We need the visible top half of a glossy planter. Origin on the table, y to the rear, z up. It starts at the seam, z 39, outline x ±50, y −51 to 63, over a lip 2.5 high whose outer face lies 1.25 inside the skin.

A lift-out pot, 2.7 N planted, hangs in it on the axis y 6: rim radius 31.1 with its underside at z 90, body radius 29.5 below. A water tank is pulled up against it by 2 mm screws at (±38, −9) and (±38, 17), meeting at z 79. The tank's ring seal needs a pressing face at z 78.7, centred on a rounded rectangle x ±33.95, y −25.95 to 50.95, corner radii 18 front and 28 rear. Water is poured in behind the pot.

A curved window, 65.2 x 43.2 and 1.2 thick, sits flush in front, centred at z 66. A light pipe is glued into it at x 0, z 48, on a pad 4.2 across; its flange, 3.6 across, reaches 2.4 behind the skin. Touch strips fill both sides from y −9 to 35, up to z 43.3. One slide at most; 60,000 yearly.

The skin is what the customer sees, so it is ABS moulded in a polished cavity, with 2.5 mm walls. The tool opens vertically, and its one slide forms the window's seat at the front. That seat is 1.3 mm deep, for the window and 0.1 mm of adhesive, with a ledge 2.5 mm wide.

The pot's rim drops into an opening of 31.5 mm radius and rests on a ledge that reaches in to 30 mm. Even with the pot pushed to one side, 0.7 mm of rim is still carried.

A skirt 1.5 mm wide hangs from the ceiling and presses on the tank's seal. The four screw bosses are tied to it by short ribs. Behind the pot a curved slot, 6.5 mm wide, takes the water; its raised lip turns drips back in, and its spout ends at z 84, inside the skirt.

The part in build123d (millimetres):

```python
"""Upper shell."""

import functools
import math
from build123d import *

SEAM = 39
UPPER = ((SEAM, 50, -51, 63, 0, 2.9, 2.6), (58, 49.6, -50.6, 62.6, 0, 2.9, 2.6), (76, 48.6, -47.1, 61.2, 1, 2.9, 2.6),
         (84, 44.7, -40.1, 59, 3, 2.7, 2.5), (90, 38.4, -34.9, 52, 5, 2.4, 2.3), (92, 33.3, -27.5, 40, 6, 2.1, 2.1))
TOP = UPPER[-1][0]
WALL = 2.5
DRAFT = 1
REVEAL = 0.3
LIP_H = 2.5
LIP_OUT = 1.25
LIP_PLAY = 0.1
CEILING = 88.5
WINDOW_W, WINDOW_H, WINDOW_Z, WINDOW_FULL = 65.5, 43.5, 66, (3.1, 3.4)
WINDOW_T = 1.2
BOND = 0.1
LEDGE = 2.5
BEVEL = 1
WINDOW_APEX = Vector(0, 20, 60)  # the walls of the window's seat fan out from here
DOT_Z = 48
DOT_FLANGE = 3.6
STRIP_Y, STRIP_Z, STRIP_PLAY = (-9, 35), (SEAM - 1, SEAM + 4.3), 0.1
POT_Y, OPENING_R, SEAT_Z, SEAT_R, OPENING_LEAD = 6, 31.5, 90, 30, 0.5
FILL_R, FILL_W, FILL_ARC, FILL_WALL, FILL_Z = 38.3, 6.5, 36, 1.3, 84  # filling slot behind the pot
FUNNEL_TOP, FUNNEL_FLARE, FUNNEL_ANGLE, FUNNEL_ROOT = 91.5, 1.3, 30, 86.5
TANK_HALF, TANK_FRONT, TANK_BACK, TANK_R = 32, -24, 49, (16, 26)
TANK_TOP = 79
TANK_LEAN = 5
SKIRT = (1.2, 2.7)
SKIRT_Z = 78.7
TANK_LUGS = [(side * 38, y) for side in (-1, 1) for y in (-9, 17)]
PILOT = 1.6
BOSS_D = 4.4


def tan(degrees):
    return math.tan(math.radians(degrees))


def row_at(rows, t):
    """The outline's sizes at t, from 0 at the seam to 1 at the top."""
    while len(rows) > 1:
        rows = [[a + (b - a) * t for a, b in zip(p, q)] for p, q in zip(rows, rows[1:])]
    return rows[0]


def skin_point(rows, t, angle):
    z, half, front, back, widest, full_front, full_back = row_at(rows, t)
    across, along = math.sin(angle), math.cos(angle)
    length, full = (back - widest, full_back) if along > 0 else (widest - front, full_front)
    reach = (abs(across) ** full + abs(along) ** full) ** (-1 / full)
    return Vector(half * reach * across, widest + length * reach * along, z)


def skin_normal(rows, t, angle):
    around = skin_point(rows, t, angle + 0.001) - skin_point(rows, t, angle - 0.001)
    onward = skin_point(rows, t + 0.001, angle) - skin_point(rows, t - 0.001, angle)
    return onward.cross(around).normalized() * (1 if rows is UPPER else -1)


ANGLES = [math.radians(50 + 10 * k) for k in range(36)]


def closed_curve(points, pattern):
    """A smooth closed curve through the points, paced like the pattern."""
    pace = [0]
    for a, b in zip(pattern, pattern[1:] + pattern[:1]):
        pace.append(pace[-1] + (b - a).length)
    return Wire([Edge.make_spline(points, periodic=True, parameters=[p / pace[-1] for p in pace])])


def skin_section(rows, t, depth):
    """The level outline that lies depth under the skin."""
    drop = depth * skin_normal(rows, t, math.pi / 2).Z if t else 0
    points = []
    for angle in ANGLES:
        normal = skin_normal(rows, t, angle)
        outward = Vector(normal.X, normal.Y, 0)
        points.append(skin_point(rows, t, angle) - Vector(0, 0, drop) - outward * ((depth - drop * normal.Z) / outward.length ** 2))
    return closed_curve(points, [skin_point(UPPER, 0, angle) for angle in ANGLES])


@functools.cache
def body(rows, depth=0):
    """The upper half as a solid, depth under the skin."""
    return Solid.make_loft([skin_section(rows, k / 10, depth) for k in range(11)])


def band(z0, z1, depth, lean=DRAFT, lead_in=0):
    """The seam's outline, depth under the skin at z0, leaning inward up to z1, where it may be chamfered."""
    levels = [(z, depth + (z - z0) * tan(lean)) for z in (z0, z1 - lead_in)]
    if lead_in:
        levels.append((z1, levels[1][1] + lead_in))
    return Solid.make_loft([Pos(0, 0, z - SEAM) * skin_section(UPPER, 0, d) for z, d in levels], ruled=True)


def on_face(x, z):
    """The point of the upper front that lies at x and z."""
    low, high = 0, 1
    for _ in range(40):
        t = (low + high) / 2
        low, high = (t, high) if row_at(UPPER, t)[0] < z else (low, t)
    _, half, front, _, widest, full, _ = row_at(UPPER, t)
    return Vector(x, widest + (front - widest) * (1 - abs(x / half) ** full) ** (1 / full), z)


def window_outline(grow):
    """Points on the skin round the window, grow outside its edge."""
    points = []
    for angle in ANGLES:
        across, up = math.sin(angle), math.cos(angle)
        full = WINDOW_FULL[up < 0]
        reach = (abs(across) ** full + abs(up) ** full) ** (-1 / full)
        slant = 1 - 0.35 * max(reach * up, 0) ** 2  # the brow leans back, so its margins look narrower
        points.append(on_face((WINDOW_W / 2 + grow) * reach * across, WINDOW_Z + (WINDOW_H / 2 + grow * slant) * reach * up))
    return points


@functools.cache
def window_cone(grow, bevel=0):
    """The window's outline as a cone through the front wall, with or without a bevel at the skin."""
    outline = window_outline(grow)
    at_y = lambda points, y: [WINDOW_APEX + (p - WINDOW_APEX) * ((y - WINDOW_APEX.Y) / (p.Y - WINDOW_APEX.Y)) for p in points]
    lifted = lambda points, by: [p + (p - WINDOW_APEX).normalized() * by for p in points]
    if bevel:
        mouth = lifted(window_outline(grow + bevel), 0.5)
        rings = [at_y(outline, -22), lifted(outline, -0.7), mouth, [Vector(p.X, -70, p.Z) for p in mouth]]
    else:
        rings = [at_y(outline, -22), at_y(outline, -60)]
        outline = rings[0]
    return Solid.make_loft([closed_curve(ring, outline) for ring in rings], ruled=True)


def tank_outline(grow, z=TANK_TOP):
    """The tank's inside at height z, made larger by grow."""
    side, front = (TANK_TOP - z) * tan(DRAFT), (TANK_TOP - z) * tan(TANK_LEAN)
    y0, y1 = TANK_FRONT + front - grow, TANK_BACK - side + grow
    with BuildSketch() as outline:
        with Locations((0, (y0 + y1) / 2)):
            Rectangle(2 * (TANK_HALF - side + grow), y1 - y0)
        corners = outline.vertices().group_by(Axis.Y)
        fillet(corners[0], TANK_R[0] - front + grow)
        fillet(outline.vertices().group_by(Axis.Y)[-1], TANK_R[1] - side + grow)
    return outline.sketch


def fill_slot(grow=0):
    with BuildSketch() as slot:
        with BuildLine() as line:
            CenterArc((0, POT_Y), FILL_R, 90 - FILL_ARC / 2, FILL_ARC)
        SlotArc(line.wire(), FILL_W + 2 * grow)
    return slot.sketch


def strip_prism(grow):
    """The side strip's outline, right through the body from side to side."""
    y0, y1, z0, z1 = STRIP_Y[0] - grow, STRIP_Y[1] + grow, STRIP_Z[0], STRIP_Z[1] + grow
    lean = (z1 - z0) * tan(DRAFT)
    with BuildPart() as prism:
        with BuildSketch(Plane.YZ) as outline:
            Polygon((y0, z0), (y1, z0), (y1 - lean, z1), (y0 + lean, z1), align=None)
            fillet(outline.vertices().group_by(Axis.Y)[-1], 0.6 + grow)
        extrude(amount=90, both=True)
    return prism.part


def upper_room():
    """The inside of the upper shell, with all that hangs down in it."""
    with BuildPart() as room:
        add(body(UPPER, WALL))
        split(bisect_by=Plane.XY.offset(CEILING), keep=Keep.BOTTOM)
        # Skirt that presses on the tank's seal
        skirt = [extrude(Pos(0, 0, SKIRT_Z) * tank_outline(grow), 12, taper=way * DRAFT, mode=Mode.PRIVATE) for grow, way in zip(SKIRT, (1, -1))]
        add(skirt[1] - skirt[0], mode=Mode.SUBTRACT)
        # Spout under the filling slot
        extrude(Pos(0, 0, TOP) * fill_slot(FILL_WALL), FILL_Z - TOP, taper=DRAFT, mode=Mode.SUBTRACT)
        # Bosses for the tank, each tied to the skirt
        with BuildSketch(Plane.XY.offset(TOP)):
            for x, y in TANK_LUGS:
                with Locations((x, y)):
                    Circle(BOSS_D / 2 + 0.2)
                with Locations((x - math.copysign(2.4, x), y)):
                    Rectangle(3.6, 1.6)
        extrude(amount=TANK_TOP - TOP, taper=DRAFT, mode=Mode.SUBTRACT)
        with BuildSketch(Plane.XY.offset(TANK_TOP)):
            with Locations(*TANK_LUGS):
                Circle(PILOT / 2 + 0.05)
        extrude(amount=5.7, taper=DRAFT)
        # Rebate for the lower shell's lip
        add(band(SEAM - 1, SEAM + LIP_H, LIP_OUT - LIP_PLAY - tan(DRAFT)))
    return room.part


def window_seat():
    """The bevelled recess for the window."""
    return window_cone(0, BEVEL) - body(UPPER, WINDOW_T + BOND)


def window_hole(depth):
    """The opening inside the window's ledge, with a notch for the light pipe, down to depth under the skin."""
    with BuildPart() as hole:
        add(window_cone(-LEDGE))
        with BuildSketch(Plane.XZ.offset(45)):
            with Locations((0, DOT_Z)):
                Circle(DOT_FLANGE / 2 + 0.7)
        extrude(amount=10)
        add(body(UPPER, depth), mode=Mode.SUBTRACT)
    return hole.part


def upper_skin():
    """The upper half with the lip of the filling funnel, which turns water back into the slot."""
    with BuildPart() as skin:
        add(body(UPPER))
        extrude(Pos(0, 0, FUNNEL_ROOT) * fill_slot(FUNNEL_FLARE + FILL_WALL), FUNNEL_TOP - FUNNEL_ROOT, taper=2 * DRAFT)
    return skin.part


def top_openings():
    """The opening with a seat for the pot's rim, and the filling slot with its funnel."""
    with BuildPart() as openings:
        with BuildSketch(Plane.XY.offset(SEAT_Z)):
            with Locations((0, POT_Y)):
                Circle(OPENING_R)
        extrude(amount=TOP + 1 - SEAT_Z)
        with Locations((0, POT_Y, TOP - OPENING_LEAD)):  # lead-in for the rim
            Cone(OPENING_R, OPENING_R + 2 * OPENING_LEAD, 2 * OPENING_LEAD, align=(Align.CENTER, Align.CENTER, Align.MIN))
        with BuildSketch(Plane.XY.offset(SEAT_Z)):
            with Locations((0, POT_Y)):
                Circle(SEAT_R)
        extrude(amount=CEILING - SEAT_Z)
        extrude(Pos(0, 0, TOP + 1) * fill_slot(), FILL_Z - TOP - 1, taper=DRAFT)
        extrude(Pos(0, 0, TOP + 1) * fill_slot(FUNNEL_FLARE + (TOP + 1 - FUNNEL_TOP) * tan(FUNNEL_ANGLE)), CEILING - TOP - 1, taper=FUNNEL_ANGLE)
    return openings.part


with BuildPart() as shell:
    add(upper_skin())
    add(upper_room(), mode=Mode.SUBTRACT)
    split(bisect_by=Plane.XY.offset(SEAM + REVEAL), keep=Keep.TOP)
    add(strip_prism(STRIP_PLAY), mode=Mode.SUBTRACT)
    add(window_seat(), mode=Mode.SUBTRACT)
    add(window_hole(WALL + 1), mode=Mode.SUBTRACT)
    add(top_openings(), mode=Mode.SUBTRACT)

result = shell.part
```
